Design the shoulder of a tabletop robot arm. It turns on the waist and carries the upper arm. Zero is the waist axis at the bench: x forward, y up, z to the cable side; mm.

- Hub below: 135.9 across, top at y 116, six M5 on 118, 4 mm dowel at x −59.
- Upper arm axis: along z at y 295, between cheeks at z ±42. Reducer seat z −25, body 74, flange 95 × 8, twelve M3 on 84. Pressed hollow journal 40, z 34.5 to 40.5.
- Stop pads strike at x ±37, y 233, 1.3 kN.
- A loose ring's tab (16° wide, at the rear, radius 54 to 74.8, y 87 to 99) must be pushed after 152° either way, 3 kN. Fixed blocks reach radius 69.
- A 13 mm cable trunk coils inside, is tied at y 214 and leaves through the journal.
- Lower end: radius under 82, y over 86.
- 4 mm zero pins enter from the cable side: through the cheek at x 49, y 295, and from a gauge at x 0, y 120.
- An M4 earth screw sits inside the neck. Access holes take a 42 mm push-in plug.

Indoors; 1,000 a year.

The part is a hollow body with a barrel across it, open below and at both barrel ends. That suits A356, gravity die cast round a sand core and then milled from three sides.

The skirt has a radius of 81 mm and a 5 mm wall at its hem, which leaves the trunk room to coil. The neck is 74 by 70 mm with 4.5 mm walls, thickened to 9 mm front and back where the pads strike. The barrel is 108 mm across and 81 mm long, so each cheek has 1.5 mm of air.

A 40° block cast inside the front of the skirt pushes the ring. It meets the tab after 180 − 20 − 8 = 152°. Its inner radius of 70 mm clears the fixed blocks by 1 mm and still overlaps the tab by 4.8 mm.

A 42 mm hole in the neck, on the side away from the cables, gives access to the tie.

The model, in build123d:

```python
"""Shoulder. J1 is the waist axis."""

import math
from collections import namedtuple
from functools import cache
from build123d import *

SHOULDER_HEIGHT = 295
ZERO_PIN, ZERO_DEPTH, GAUGE_PITCH = 4, 5.5, {"J1": 50, "J4": 26}
DRAFT = 1.5
STOCK, WALL, LEAD_IN, PILOT = 2, 4.5, 0.5, 2  # machining stock, cast wall, chamfer and depth of a pilot
GATE_STUB = 3.5  # what is left of gates and risers on a face that is milled
PIN_FIT = 0.02  # the hub keeps its m6 dowel, so the shoulder's hole for it is reamed this much over size
PITCH = {2.5: 0.45, 3: 0.5, 4: 0.7, 5: 0.8, 6: 1, 8: 1, 10: 0.75}  # M8 and M10 are fine threads
DRILL_POINT, MOUTH = 140, 0.3  # degrees; chamfer of a reamed hole
PLUG_HOLE = 42  # service openings
DOWEL = (4, 12)
EARTH_THREAD = 8.5
Reducer = namedtuple("Reducer", "name ratio od flange pcd screws body depth face tail bore shaft out_d out_pcd out_n out_m in_d in_pcd grams")
SIZE_20 = Reducer("sealed strain wave reducer with crossed roller bearing, hollow size 20, 100 to 1, 40 N m", 100, 95, 8, 84, 12, 74, 25.5, 19, 31.5, 21, 26, 62, 46, 8, 4, 34, 27.5, (938, 276, 120))
ARM_BEARING = (40, 52, 7)


def ring(pcd, count, start=None, centre=(0, 0)):
    """Evenly spaced places on a circle; without a start angle they straddle the first axis."""
    angles = [math.radians((180 / count if start is None else start) + 360 * k / count) for k in range(count)]
    return [(centre[0] + pcd / 2 * math.cos(a), centre[1] + pcd / 2 * math.sin(a)) for a in angles]


def polar(radius, angle, centre=(0, 0)):
    return ring(2 * radius, 1, angle, centre)[0]


def oblong(u0, v0, u1, v1, r):
    """The corner circles of a rounded rectangle."""
    return [(u0 + r, v0 + r, r), (u1 - r, v0 + r, r), (u1 - r, v1 - r, r), (u0 + r, v1 - r, r)]


CENTRE = [(0, 0)]
Facing = namedtuple("Facing", "what level stock", defaults=(GATE_STUB,))
Round = namedtuple("Round", "what d top floor spots island", defaults=(CENTRE, 0))
Seat = namedtuple("Seat", "what d top floor spots", defaults=(CENTRE,))  # bored H7 (over 100 across, finish-milled), with a lead-in
Pocket = namedtuple("Pocket", "what box r top floor")
Groove = namedtuple("Groove", "what centre radius width start end top floor")
Drilled = namedtuple("Drilled", "what d top depth spots flat", defaults=(CENTRE, False))
Reamed = namedtuple("Reamed", "what d top depth spots")
Tapped = namedtuple("Tapped", "what d top depth spots")
WAIST_ZERO_Z = 70
DOG_R = 70
DOG_ANGLE = 40
HUB_D = 136
HUB_TOP = 116
HUB_SCREWS = ring(118, 6)
HUB_DOWEL = (-59, 0)
SKIRT = [(81, 87), (81, 130), (63, 157), (0, 161.5)]  # radius and height
SKIRT_ROOM = [(76, 87), (76, 106), (66, 112), (66, 114), (51, 114), (51, 127), (72, 127), (72, 134), (60, 152), (0, 154.5)]
NECK_DEPTH, NECK_W, NECK_R = 74, 70, 12
ANVIL_X, ANVIL_Y = 28, 215  # the neck's walls are thicker where the upper arm's stop pads strike them
SHOULDER_R, BARREL_FACE, BARREL_ROOM = 54, 40.5, (-13, 34.5)
CHEEK_IN = 42
OUTPUT_Z = -CHEEK_IN - PILOT  # output face of the upper arm's reducer
SHOULDER_ZERO_R = 49
NECK_OPENING, NECK_EARTH, NECK_EARTH_Z = (0, 208), (13, 208), 22.5


def barrel_cuts(unit, centre, radius, zero):
    """Both ends of the barrel: the reducer at -z, the journal and the zero hole at +z."""
    seat = OUTPUT_Z + unit.face
    return {"-Z": [Round("end of the barrel", 2 * radius + 2, -BARREL_FACE - STOCK, -BARREL_FACE, [centre]),
                   Round("room for the reducer's flange", unit.od + 1, -BARREL_FACE, seat, [centre]),
                   Seat("reducer bore", unit.body, seat, BARREL_ROOM[0] + 1, [centre]),
                   Tapped("reducer", 3, seat, 8.8 if unit.flange > 7 else 5.8, ring(unit.pcd, unit.screws, centre=centre))],
            "+Z": [Round("end of the barrel", 2 * radius + 2, BARREL_FACE + STOCK, BARREL_FACE, [centre]),
                   Seat("trunnion bore", ARM_BEARING[0], BARREL_FACE, BARREL_ROOM[1] - 1, [centre]),
                   Reamed("zero", ZERO_PIN, BARREL_FACE, 7, [polar(zero, 0, centre)])]}


SHOULDER_CUTS = {
    "-Y": [Facing("hem of the skirt", SKIRT[0][1]), Round("seat of the waist hub", HUB_D, HUB_TOP - 7, HUB_TOP),
           Reamed("hub dowel", DOWEL[0] + PIN_FIT, HUB_TOP, 7, [HUB_DOWEL]), Tapped("waist hub", 5, HUB_TOP, 13, HUB_SCREWS)],
    **barrel_cuts(SIZE_20, (0, SHOULDER_HEIGHT), SHOULDER_R, SHOULDER_ZERO_R)}
SHOULDER_CUTS["+Z"] += [Reamed("J1 zero", ZERO_PIN, SKIRT[0][0], ZERO_DEPTH, [(0, WAIST_ZERO_Z + GAUGE_PITCH["J1"])])]
SHOULDER_CUTS["-Z"] += [Round("way to the cable tie and the earth screw", PLUG_HOLE, -NECK_W / 2, WALL + 1 - NECK_W / 2, [NECK_OPENING]),
                        Drilled("earth point", 12, NECK_EARTH_Z - STOCK - 1, STOCK + 1, [NECK_EARTH], True),
                        Tapped("earth", 4, NECK_EARTH_Z, EARTH_THREAD, [NECK_EARTH])]
SIDES = {"+X": (1, 0, 0), "-X": (-1, 0, 0), "+Y": (0, 1, 0), "-Y": (0, -1, 0), "+Z": (0, 0, 1), "-Z": (0, 0, -1)}
PLANES = {"X": Plane.YZ, "Y": Plane.XZ, "Z": Plane.XY}
ALONG_Y = Rot(-90, 0, 0)


def on_side(side, spot, level):
    u, v = spot
    return Vector({"X": (level, u, v), "Y": (u, level, v), "Z": (u, v, level)}[side[1]])


def arcs_round(circles, inset=0):
    """Start, middle and end of each arc of a band laid anticlockwise round circles (x, y, r)."""
    circles = [(x, y, r - inset) for x, y, r in circles]
    normals = [math.atan2(y1 - y0, x1 - x0) - math.acos((r0 - r1) / math.hypot(x1 - x0, y1 - y0))
               for (x0, y0, r0), (x1, y1, r1) in zip(circles, circles[1:] + circles[:1])]
    arcs = []
    for k, (x, y, r) in enumerate(circles):
        sweep = (normals[k] - normals[k - 1]) % math.copysign(2 * math.pi, r)
        arcs.append([polar(r, math.degrees(normals[k - 1] + share * sweep), (x, y)) for share in (0, 0.5, 1)])
    return arcs


def outline(circles, inset=0):
    """A sketch of tangent lines and arcs round the circles."""
    with BuildSketch() as sketch:
        if len(circles) == 1:
            with Locations(circles[0][:2]):
                Circle(circles[0][2] - inset)
        else:
            arcs = arcs_round(circles, inset)
            with BuildLine():
                for arc, following in zip(arcs, arcs[1:] + arcs[:1]):
                    ThreePointArc(*arc)
                    Line(arc[2], following[0])
            make_face()
    return sketch.face()


def slab(circles, z0, z1, draft=DRAFT, edge=0, inset=0):
    """The outline drawn from z0 to z1, narrowing by the draft, with its far edge rounded."""
    with BuildPart() as part:
        extrude(outline(circles, inset), abs(z1 - z0), taper=draft)
        if edge:
            fillet(part.faces().sort_by(Axis.Z)[-1].edges(), edge)
    return Pos(0, 0, z0) * (part.solid() if z1 > z0 else part.solid().mirror(Plane.XY))


def bosses(spots, d, z0, z1, draft=DRAFT):
    """Round bosses that are d across at their free end z1."""
    return [slab([(*spot, d / 2 + abs(z1 - z0) * math.tan(math.radians(draft)))], z0, z1, draft) for spot in spots]


def parted(circles, half, edge=0):
    """A body that narrows both ways from the parting at z = 0."""
    return slab(circles, 0, half, edge=edge).fuse(slab(circles, 0, -half, edge=edge))


def turned(profile, blends=()):
    """A closed profile of (radius, z) revolved about z; blends: (index of a corner, radius)."""
    with BuildPart() as part:
        with BuildSketch(Plane.XZ) as section:
            with BuildLine():
                Polyline(*profile, close=True)
            make_face()
            for k, r in blends:
                fillet(section.vertices().sort_by_distance((*profile[k], 0))[0], r)
        revolve(axis=Axis.Z)
    return part.solid()


def rod(d, z0, z1, bore=0):
    return turned([(bore / 2, z0), (d / 2, z0), (d / 2, z1), (bore / 2, z1)])


def core_size(cut):
    """Diameter and depth of the drill that goes before a tap or reamer."""
    if isinstance(cut, Tapped):
        return round(cut.d - PITCH[cut.d], 1 if cut.d > 3 else 2), cut.depth + 2 * PITCH[cut.d]
    return round(cut.d - (0.2 if cut.d < 13 else 0.5), 1), cut.depth + 0.8


def hole_profile(cut):
    """Section of a round feature, with its mouth at z = 0."""
    r = cut.d / 2
    if isinstance(cut, Round):
        deep = -abs(cut.top - cut.floor)
        return [(cut.island / 2, 1), (r, 1), (r, deep), (cut.island / 2, deep)]
    if isinstance(cut, Seat):
        deep = -abs(cut.top - cut.floor)
        return [(0, 0), (r + LEAD_IN, 0), (r, -LEAD_IN), (r, deep), (0, deep)]
    point = 1 / math.tan(math.radians(DRILL_POINT / 2))
    if isinstance(cut, Drilled):
        return [(0, 0), (r, 0), (r, -cut.depth), (0, -cut.depth - (0 if cut.flat else r * point))]
    d, deep = core_size(cut)
    mouth = [(r + MOUTH, 0), (r, -MOUTH)] if isinstance(cut, Reamed) else [(r, 0)]
    return [(0, 0), *mouth, (r, -cut.depth), (d / 2, -cut.depth), (d / 2, -deep), (0, -deep - d / 2 * point)]


def groove_plan(cut):
    with BuildSketch() as plan:
        SlotArc(Edge.make_three_point_arc(*[polar(cut.radius, a, cut.centre) for a in (cut.start, (cut.start + cut.end) / 2, cut.end)]), cut.width)
    return plan.face()


def removed_by(side, cut):
    """The solids that one feature takes away."""
    if isinstance(cut, Facing):
        return [Plane(on_side(side, (0, 0), cut.level), z_dir=SIDES[side]) * rod(1000, 0, 20)]
    if isinstance(cut, (Pocket, Groove)):
        plan = outline(oblong(*cut.box, cut.r)) if isinstance(cut, Pocket) else groove_plan(cut)
        return [Solid.extrude(Pos(on_side(side, (0, 0), cut.floor)) * (PLANES[side[1]] * plan), on_side(side, (0, 0), cut.top - cut.floor))]
    tool = turned(hole_profile(cut))
    return [Plane(on_side(side, spot, cut.top), z_dir=SIDES[side]) * tool for spot in cut.spots]


def machine(cuts, frame=Pos()):
    """Takes the listed faces, seats and holes out of the part that is being built."""
    for side, features in cuts.items():
        for cut in features:
            add([frame * solid for solid in removed_by(side, cut)], mode=Mode.SUBTRACT)


def neck(inset, y0, y1):
    u, v, bulge = NECK_DEPTH / 2 - NECK_R - 1, NECK_W / 2 - NECK_R, NECK_DEPTH / 2 - 30
    return ALONG_Y * slab([(-u, -v, NECK_R), (u, -v, NECK_R), (bulge, 0, 30), (u, v, NECK_R), (-u, v, NECK_R), (-bulge, 0, 30)], y0, y1, 0, inset=inset)


def barrel_prints(unit):
    """The core's two ends in a joint's barrel."""
    step, end = OUTPUT_Z + unit.face - STOCK, BARREL_FACE + 20
    return [slab([(0, 0, unit.od / 2 - STOCK + 0.5)], step, -end), rod(unit.body - 2 * STOCK, step - 1, 0), slab([(0, 0, ARM_BEARING[0] / 2 - STOCK)], 30, end)]


@cache
def shoulder_skin():
    with BuildPart() as skin:
        add(ALONG_Y * turned([(0, SKIRT[0][1] - STOCK - 6), (SKIRT[0][0], SKIRT[0][1] - STOCK), *SKIRT[1:]], [(2, 24), (3, 10)]))
        add(neck(0, SKIRT[-1][1] - 7, SHOULDER_HEIGHT))
        fillet(skin.edges(Select.NEW), 8)
        add(parted([(0, SHOULDER_HEIGHT, SHOULDER_R)], BARREL_FACE + STOCK))
        fillet(skin.edges(Select.NEW), 4)
    return skin.part


def sector(inner, outer, angle):
    """Part of a ring, with its middle on +x."""
    with BuildSketch() as sketch:
        Circle(outer)
        Circle(inner, mode=Mode.SUBTRACT)
        Polygon((0, 0), polar(2 * outer, -angle / 2), polar(2 * outer, angle / 2), align=None, mode=Mode.INTERSECT)
    return sketch.face()


@cache
def shoulder_cores():
    with BuildPart() as core:
        add(ALONG_Y * turned([(0, 60), (SKIRT_ROOM[0][0], 63), *SKIRT_ROOM[1:]], [(2, 5), (7, 3), (8, 4), (9, 6)]))
        extrude(Plane.XZ.offset(-HUB_TOP) * sector(DOG_R, SKIRT[0][0], DOG_ANGLE), HUB_TOP - SKIRT[0][1] + STOCK, dir=SIDES["-Y"], mode=Mode.SUBTRACT)  # the dog of the J1 stop
        add(neck(WALL, SKIRT[1][1], SHOULDER_HEIGHT - SHOULDER_R))
        fillet(core.edges(Select.NEW), 6)  # the trunk turns up into the neck over this edge
        add(neck(WALL, SHOULDER_HEIGHT - 70, SHOULDER_HEIGHT - 30) - Pos(0, SHOULDER_HEIGHT) * rod(2 * SHOULDER_R - 3, -NECK_W, NECK_W))  # up to the barrel's wall
        add([slab(oblong(x, ANVIL_Y - 5, x + 20, SHOULDER_HEIGHT, 8), -NECK_W, NECK_W, 0) for x in (ANVIL_X, -ANVIL_X - 20)], mode=Mode.SUBTRACT)
        add(slab([(0, SHOULDER_HEIGHT, SHOULDER_R - 2 * WALL)], *BARREL_ROOM, 0, edge=3))
        add(slab(oblong(-ANVIL_X, SHOULDER_HEIGHT - 70, ANVIL_X, SHOULDER_HEIGHT, 5), BARREL_ROOM[0] + 1, 25, 0))
        add(slab(oblong(-22, SHOULDER_HEIGHT - 70, 22, SHOULDER_HEIGHT, 5), 0, 30, 0))
        add([Pos(0, SHOULDER_HEIGHT) * end for end in barrel_prints(SIZE_20)])
        add(bosses([NECK_EARTH], 10, NECK_W / 2, NECK_EARTH_Z - STOCK), mode=Mode.SUBTRACT)
    return [core.part]


with BuildPart() as shoulder:
    add(shoulder_skin())
    add(shoulder_cores(), mode=Mode.SUBTRACT)
    machine(SHOULDER_CUTS)

result = shoulder.part
```
